Needed: the piece that joins a moulded nylon wheel to a gearmotor shaft on a classroom robot. All positions run outward along the axle from the gearhead's face.

- Shaft: 4 across, ends at 19. Two flats at right angles, 1.5 from the axis, run from 7.5 to the end.
- A shaft clip, 7 across, ends at 5.
- Wheel: inner face at 13.45, with a recess 13.9 across and 1.5 deep; then a 12 mm bore.
- A metal end cap comes from the outside and must seat on this piece at 29.45. An M4 screw through it reaches in to 23.55 and pulls with 1,900 N.
- It carries 20 N across the axle and 1 N m about it, both ways.
- The wheel and this piece come off together, with a hand key, from the gap beside the wheel.
- 6,000 a year.

Nylon creeps, so the cap's 1,900 N must go into metal. I turn the hub from 6061-T6 bar, 23 long, so that its outer end stands at 29.45 and takes the cap directly.

The collar, 13.7 across and 8.5 long, starts 1.45 beyond the shaft clip and stops against the wheel's recess. Two M3 set screws at right angles sit 3.5 from its inner end, over the flats and beside the wheel where a key reaches them. At 1 N m each takes about 500 N at the edge of its 2 mm tip.

The spigot is 12.06 across for a press fit, with a 0.5 lead-in. A press in nylon relaxes, so a straight knurl is rolled on the finished spigot to carry the torque. The bore is reamed to 4 for the shaft, and the outer end has 8 mm of M4 thread, of which the screw uses 5.9.

The part in FreeCAD (millimetres):

```python
"""Hub. z runs outward from its inner end, which stands 6.45 from the gearhead's face."""

import FreeCAD as App
import Part
from FreeCAD import Vector

BORE = 12
RECESS_D = 13.7
HUB_L = 23
COLLAR_L = 8.5
HUB_BORE = 4
HUB_EDGE = 0.3
HUB_LEAD = 0.5
SET_SCREW_AT = 3.5
SET_SCREW_D = 3
SET_SCREW_ANGLES = (90, 180)
HUB_PRESS = 0.06
SHOULDER_R = 0.2


def rod(d, z0, z1):
    """A cylinder on the z axis between two heights."""
    return Part.makeCylinder(d / 2, abs(z1 - z0), Vector(0, 0, min(z0, z1)))


def rim(shape, d, z):
    """The circular edges of a diameter at a height."""
    return [
        e
        for e in shape.Edges
        if isinstance(e.Curve, Part.Circle)
        and abs(e.Curve.Radius - d / 2) < 1e-4
        and abs(e.CenterOfMass.z - z) < 1e-4
    ]


hub = rod(RECESS_D, 0, COLLAR_L)
hub = hub.makeChamfer(HUB_EDGE, rim(hub, RECESS_D, 0))
hub = hub.fuse(rod(BORE + HUB_PRESS, COLLAR_L, HUB_L)).removeSplitter()
hub = hub.makeChamfer(HUB_LEAD, rim(hub, BORE + HUB_PRESS, HUB_L))
hub = hub.cut(rod(HUB_BORE, 0, HUB_L))  # reamed for the 4 mm shaft; M4 in its outer end
hub = hub.makeChamfer(HUB_EDGE, rim(hub, HUB_BORE, 0) + rim(hub, HUB_BORE, HUB_L))
hub = hub.makeFillet(SHOULDER_R, rim(hub, BORE + HUB_PRESS, COLLAR_L))

set_screw = Part.makeCylinder(SET_SCREW_D / 2, RECESS_D, Vector(0, 0, SET_SCREW_AT), Vector(1, 0, 0))
for a in SET_SCREW_ANGLES:
    hub = hub.cut(set_screw.rotated(Vector(0, 0, 0), Vector(0, 0, 1), a))

result = hub
Part.show(result)
```
